When a robot's elbow runs past its travel at full speed, this block has to take about 440 J, once, and may then be replaced. It lies on a flat iron seat 51 mm long over its rounded ends and 28 mm wide, with an M5 thread at half its length, 15 mm from a ledge that runs along one long side; a metal stop face, at least 40 mm long and 27 mm wide, comes down on it nearly square. In normal work the stop comes no nearer than 27 mm to the seat, and it must be halted before it is 11 mm away, with a force of no more than about 80 kN, in a hot, dusty foundry; the robot has two, so 400 are needed a year.

The block may fill nearly all of the 27 mm gap, so it is 26 mm thick and clear of the stop in normal work. Stopping 440 J in 14 mm means 31 kN on average. The peak, as the block stiffens, is estimated at 75 kN and is still to be tested. That calls for a hard polyurethane rubber, about 60 Shore D. The stop then ends 12 mm from the seat.

In plan the block is 50 by 30 mm. It hangs 2 mm over the seat's open side, which does no harm, as it bulges further than that when it is squeezed. Its long side lies against the ledge, so one M5 screw is enough and the block can't turn on it. The screw must never be struck. Its head rests on a 5 mm floor at the bottom of a 10 mm counterbore, and its top is 16 mm under the struck face, 2 mm more than the squeeze.

A plain block needs no mould: it is sawn from cast bar, then drilled and counterbored.

The part in build123d (millimetres):

```python
"""Buffer. Its screw lies deeper than it is ever squeezed."""

import math
from build123d import *

CLEAR = {3: 3.4, 4: 4.5, 5: 5.5, 6: 6.6, 8: 9, 10: 11, 12: 13.5, 20: 22}
BUFFER = (50, 30, 26)
BUFFER_SCREW, BUFFER_SINK, BUFFER_FLOOR = 5, 10, 5  # its sunk screw: thread, counterbore, and what is left under the head
X, Y, Z = Vector(1, 0, 0), Vector(0, 1, 0), Vector(0, 0, 1)


def facing(way, x=0, y=0, z=0):
    """The plane through a point that looks along way. Its x is the piece's x, or y where it looks along x."""
    return Plane((x, y, z), x_dir=Y if abs(way.X) > 0.5 else X, z_dir=way)


def level(z):
    return facing(Z, z=z)


def corners(w, h, x=0, y=0):
    return [(x + sx * w / 2, y + sy * h / 2) for sx, sy in ((-1, -1), (1, -1), (1, 1), (-1, 1))]


def rect(w, h, r=0, x=0, y=0):
    return [(*p, r) for p in corners(w, h, x, y)]


def sketch(plane, points):
    """A face inside the corners (x, y) or (x, y, radius)."""
    points = [p for k, p in enumerate(points) if p[:2] != points[k - 1][:2]]
    if sum(a[0] * b[1] - a[1] * b[0] for a, b in zip(points, [*points[1:], points[0]])) < 0:
        points = points[::-1]
    spots, edges, turns = [Vector(p[0], p[1]) for p in points], [], []
    for k, here in enumerate(spots):
        r = points[k][2] if len(points[k]) > 2 else 0
        back, on = (spots[k - 1] - here).normalized(), (spots[(k + 1) % len(spots)] - here).normalized()
        half = math.radians(back.get_angle(on)) / 2
        turns.append((here + back * (r / math.tan(half)), here + (back + on).normalized() * (r / math.sin(half) - r), here + on * (r / math.tan(half))) if r else (here, None, here))
    for k, (start, middle, end) in enumerate(turns):
        if (start - turns[k - 1][2]).length > 1e-5:
            edges.append(Edge.make_line(turns[k - 1][2], start))
        if middle is not None:
            edges.append(Edge.make_three_point_arc(start, middle, end))
    face = Face(Wire(edges))
    return plane * (face if face.normal_at().Z > 0 else -face)


def disc(plane, d, x=0, y=0):
    return plane * Pos(x, y) * Face(Wire.make_circle(d / 2))


TOP = Plane.XY


def plate(outline, thickness, holes=(), windows=()):
    """A flat piece: its outline, round holes (points, diameter) and other windows."""
    with BuildPart() as flat:
        extrude(outline, thickness)
        for points, d in holes:
            with BuildSketch():
                with Locations(*points):
                    Circle(d / 2)
            extrude(amount=thickness, mode=Mode.SUBTRACT)
        for window in windows:
            extrude(window, thickness, mode=Mode.SUBTRACT)
    return flat.part


with BuildPart() as block:
    add(plate(sketch(TOP, rect(*BUFFER[:2])), BUFFER[2], [([(0, 0)], CLEAR[BUFFER_SCREW])]))
    extrude(disc(level(BUFFER_FLOOR), BUFFER_SINK), BUFFER[2], mode=Mode.SUBTRACT)

result = block.part
```
